Owners set a mower's cutting height by hand, with a knob on top of the machine. z = 0 is the console's surface, measured on the knob's axis, in mm.
- Spindle end: 10.8 across with one flat 3.8 from the axis, z = 8.2 to 16, with a hole for a 4.2 mm screw.
- The spindle turns in a fixed boss, 18.6 across, up to z = 8.
- Turn: 72° each way from the middle, with firm stops; five settings, 36° apart.
- Two balls, 5 across, pressed upward on a 26.3 radius, opposite each other. Their tops lie at z = 13.3 and can sink by 1.5.
- The balls sit in fixed towers, 8.8 across, up to z = 11.2.
- Height marks on the console begin at radius 37.5 and must stay visible.
- A 50 mm disc, 0.8 thick, covers the screw.
- Load: 55 N at the rim, also when the mechanism is jammed with clippings.
- Wet hands, gloves, full sun.
- 20,000 per year.

Full sun decides for ASA, injection moulded in colour. The knob is 72 mm across with 36 grip ribs, so wet hands can hold it. It ends 1.5 mm above the console.

A ring inside the knob has five V-notches for each ball. Two lugs swing between the ball towers and strike them at ±72°, so the towers serve as stops too. The lugs' flat sides meet the round towers 25 mm from the axis. With 55 N at 36 mm the torque is 2 N m, or 2 / (2 × 0.025) = 40 N on each lug.

The hub is keyed to the spindle's flat. In a jam the flat carries the full 2 N m: 2,000 / 2.6 = about 770 N on half the flat, some 30 mm², or 26 MPa on average. That is the most heavily loaded spot in the part and has to be tested.

The screw sits in a recess of the hub. A shallow seat above it, 0.8 mm deep, keeps the cover disc flush.

Without a pointer the knob would look the same at all five settings, and the marks on the console wouldn't tell which height is set. So its top has a raised line, 2 mm wide and 0.5 mm high, from radius 27 to 33. It lies over the middle notch of one ball, where it points at a mark at every setting.

The model, in CadQuery:

```python
"""Height dial. Here z = 0 is the ground; the console's surface lies at z = 188."""

import math
import cadquery as cq

CONSOLE_Z = 188
DIAL_TURN = 72
SPINDLE_D = 11
SPINDLE_SEAT = 196
SPINDLE_TOP = 204
SPINDLE_FLAT = 3.8
DETENT_R, DETENT_Z, DETENT_TOWER_D, NOTCH = 26.3, 200, 8.8, (2.7, 2.7)
DIAL_D = 72
DIAL_FOOT = 189.5
DIAL_TOP = 212
DIAL_RIBS = 36
DIAL_CAP_D = 50
DIAL_CAP_T = 0.8


def tan(degrees):
    return math.tan(math.radians(degrees))


def peg(d, z0, z1, draft=0.6):
    """A round post, or the core of a hole: d across at z0, narrowing toward z1."""
    h = abs(z1 - z0)
    cone = cq.Solid.makeCone(d / 2, d / 2 - h * tan(draft), h, cq.Vector(0, 0, z0), cq.Vector(0, 0, z1 - z0))
    return cq.Workplane(obj=cone)


def spindle_end(play):
    """Keys the dial to its spindle."""
    flat = (
        cq.Workplane("XY", origin=(SPINDLE_FLAT + play - 10, 0, SPINDLE_SEAT))
        .rect(20, 20)
        .extrude(SPINDLE_TOP - SPINDLE_SEAT, taper=0.6)
    )
    return peg(SPINDLE_D - 0.2 + 2 * play, SPINDLE_SEAT, SPINDLE_TOP).intersect(flat)


r, well, seat, floor = DIAL_D / 2, DIAL_CAP_D / 2, DIAL_TOP - DIAL_CAP_T, SPINDLE_TOP + 2.5
dial = (
    cq.Workplane("XZ")
    .polyline([
        (r - 3.4, DIAL_FOOT), (r - 1, DIAL_FOOT), (r - 1.5, DIAL_TOP - 1), (r - 2.5, DIAL_TOP),
        (well + 0.3, DIAL_TOP), (well + 0.3, seat), (0, seat), (0, seat - 2.2),
        (well, seat - 2.2), (well + 0.15, DETENT_Z), (well + 2.35, DETENT_Z),
        (well + 2.5, DIAL_TOP - 2.5), (r - 3.9, DIAL_TOP - 2.5),
    ])
    .close()
    .revolve(360, (0, 0), (0, 1))
)
ribs = (
    cq.Workplane("XY", origin=(0, 0, DIAL_FOOT))
    .polarArray(r - 1.3, 0, 360, DIAL_RIBS)
    .rect(3, 3.6)
    .extrude(DIAL_TOP - 1.6 - DIAL_FOOT, taper=1.2)
)
# the pointer, over the middle notch of one ball
pointer = (
    cq.Workplane("XY", origin=(0, (well + r - 1) / 2, DIAL_TOP - 1))
    .rect(2, r - well - 5)
    .extrude(1.5, taper=0.6)
)
dial = dial.union(ribs).union(pointer)

# Hub, two stop lugs, and five notches for each detent
hub = peg(SPINDLE_D + 5.4, seat - 1, SPINDLE_SEAT + 0.2)
lug = 2 * (DETENT_R * math.cos(math.radians(DIAL_TURN)) - DETENT_TOWER_D / 2 + (seat - CONSOLE_Z + 1) * tan(0.6)) - 0.04
lugs = (
    cq.Workplane(cq.Plane(origin=(0, 0, seat - 1), xDir=(1, 0, 0), normal=(0, 0, -1)))
    .polarArray(well + 0.75, 0, 360, 2)
    .rect(3.1, lug)
    .extrude(seat - 1 - (DIAL_FOOT + 2.5), taper=0.6)
)
dial = dial.union(hub).union(lugs)
dial = dial.cut(spindle_end(0.05)).cut(peg(11, seat, floor))
dial = dial.cut(cq.Workplane("XY", origin=(0, 0, SPINDLE_TOP)).circle(4.5 / 2).extrude(floor - SPINDLE_TOP))

notch = (
    cq.Workplane("XZ", origin=(0, well - 1, 0))
    .polyline([(-NOTCH[0], DETENT_Z - 0.4), (0, DETENT_Z - 0.4 + NOTCH[1]), (NOTCH[0], DETENT_Z - 0.4)])
    .close()
    .extrude(-5)
)
for k in range(-2, 3):
    for side in (0, 180):
        dial = dial.cut(notch.rotate((0, 0, 0), (0, 0, 1), side + k * DIAL_TURN / 2))

result = dial
```
